- One of two plates that hold a dozer arm's pivot pin below the front of a tracked mower.
- Datum: lower front corner of the frame's front crossmember, a box 55 mm deep and 67 mm high with a 4 mm lower flange. The corner is a fold of 8 mm outside radius; the datum is where its two faces would meet.
- Pin: 17.9 mm in diameter, its axis 42 mm ahead of the datum and 180 mm below it. The ground is 120 mm under the axis.
- The plates of a pair stand 10 mm apart; a web joins their rear edges.
- A bumper across the crossmember's front begins 22 mm above the datum.
- Worst load: the drives' peak push on one corner of the blade puts 1,830 N rearward on each plate of the nearer pair, and the lift rod's pull adds 280 N.
- Mud and shocks. 1,600 a year.

The pin hangs 180 mm under the crossmember, so the push bends the plate most at its upper end: 2,110 × 0.18 = 380 N m. There the plate is about 74 mm wide and 6 mm thick, which gives 69 MPa. S355 keeps the rest for kerbs.

From that width it tapers to a 22 mm radius round the pin, which leaves 98 mm of ground clearance.

The upper end hooks round the crossmember's corner. It lies along the lower flange and climbs 18 mm up the front face, so the weld grips two faces and does not peel from one. It stops 4 mm below the bumper. The fold's radius keeps the plate's square notch off the steel for 8 mm each way from the datum, so the weld bridges a gap there, 3.3 mm at the corner, and the plate touches the front face over the upper 10 mm. The rearward push pulls on the weld at just this end, so the notch must change: a 7 mm radius in its inner corner still clears the fold and leaves a gap of only 0.4 mm, at no cost on the laser.

A 20 mm tab in the flange places the plate. The piece is laser-cut, and its 18 mm bore is reamed in line with the other hangers after welding, since heat would pull separately finished bores out of line.

The part in OpenSCAD (millimetres):

```openscad
/*
Dozer hanger. Hooks round the crossmember's lower corner; all four are reamed in line once welded.

The origin is the pin's axis at mid-thickness, with y rearward and z up; the crossmember's corner lies at y = 42, z = 180.
*/

$fn = 96;

PLATE = 4;
THICK = 6;
TAB_L = 20;

FRAME_FRONT = -408;
NOSE_Z = 300;
CROSS_DEPTH = 52;
HANGER_TAB_Y = 32;
BUSH_D = 18;
DOZER_PIVOT = [-450, 120];  // low, so that the actuator takes less than the push on the edge
HANGER_CORNER = [FRAME_FRONT, NOSE_Z] - DOZER_PIVOT;
HANGER_ROUNDS = [
    [[0, 0], 22],
    [HANGER_CORNER + [CROSS_DEPTH - 10, 0], 6],
    [HANGER_CORNER + [-18, 12], 6]
];

// The face that a taut band round circles [[u, v], r] encloses.
module wrapped(circles) {
    hull()
        for (c = circles)
            translate(c[0]) circle(r = c[1]);
}

module hanger_profile() {
    difference() {
        union() {
            difference() {
                union() {
                    wrapped(HANGER_ROUNDS);
                    translate(HANGER_CORNER + [-18, 0]) square(18);
                }
                translate(HANGER_CORNER) square(60);
            }
            translate(HANGER_CORNER + [HANGER_TAB_Y, 0])
                square([TAB_L, 2 * PLATE], center = true);
        }
        circle(d = BUSH_D);
    }
}

module hanger() {
    rotate([90, 0, 90])
        linear_extrude(height = THICK, center = true)
            hanger_profile();
}

hanger();
```
